A sewer crawler is hauled back by a two-legged bridle, and we need the eye that one leg is shackled to. The eye stands on the rear face of a 12 mm plate of 304 stainless, bolted flat to the crawler's stern. The plate has an upright slot for it, 20.3 high and 12.3 wide, right through.

The shackle has a 10 mm pin, a jaw 14 mm wide and ears 22 mm across, which must swing clear of the plate. The pin lies crosswise.

One leg may carry the whole 2,500 N, anywhere from straight astern to 60 degrees upward. Sewage and grit all round. Two go on each crawler, 480 a year.

The worst pull is the steep one: 2,165 N upward at the pin, trying to tear the eye off its plate. I cut the eye from 12 mm plate of 304, which welds to its neighbour and resists sewage. A flat profile needs only a laser.

The hole is 12 mm for the 10 mm pin and stands 14 mm off the plate, 3 mm more than the shackle's ears need. The foot spreads to 34 mm, so the upward pull bends it with 2,165 × 14 / (12 × 34² / 6) = 13 MPa. Beside the hole 18 mm of width remains, which a straight pull loads with 2,500 / (18 × 12) = 12 MPa.

A tenon 20 mm wide and 9 mm long locates the eye in the slot. It ends 3 mm short of the far face, which leaves room for a plug weld that doesn't stand proud. A second weld runs round the foot. Its legs may be 3 mm at most, because the shackle's ears pass 3 mm off the plate, close beside the eye. With a throat of 2.1 mm it bears the steep pull at under 30 MPa, even without the plug.

The part in CadQuery (millimetres):

```python
"""Tow eye. One leg of the tether's bridle is shackled to it. Its tenon is plug welded in the stern's plate, and its foot all round.

Drawn lying down: y points astern from the plate's rear face, x runs along the slot's height and z along the shackle's pin.
"""

import cadquery as cq

TOW_THICK = 12
TOW_REACH = 14
TOW_EYE_R = 14
TOW_TENON = (20, 9)


def symmetric(half):
    """Corners on the side x > 0, closed by their mirror images."""
    return half + [(-x, y) for x, y in reversed(half) if x]


half, length = TOW_TENON[0] / 2, TOW_TENON[1]
eye = (
    cq.Workplane("XY")
    .workplane(offset=-TOW_THICK / 2)
    .polyline(symmetric([(half, -length), (half, 0), (TOW_EYE_R + 3, 0), (TOW_EYE_R - 1, TOW_REACH + TOW_EYE_R)]))
    .close()
    .extrude(TOW_THICK)
    .edges("|Z").edges(">Y").fillet(TOW_EYE_R)
    .faces(">Z").workplane(origin=(0, TOW_REACH, 0))
    .hole(12)
)

result = eye
```
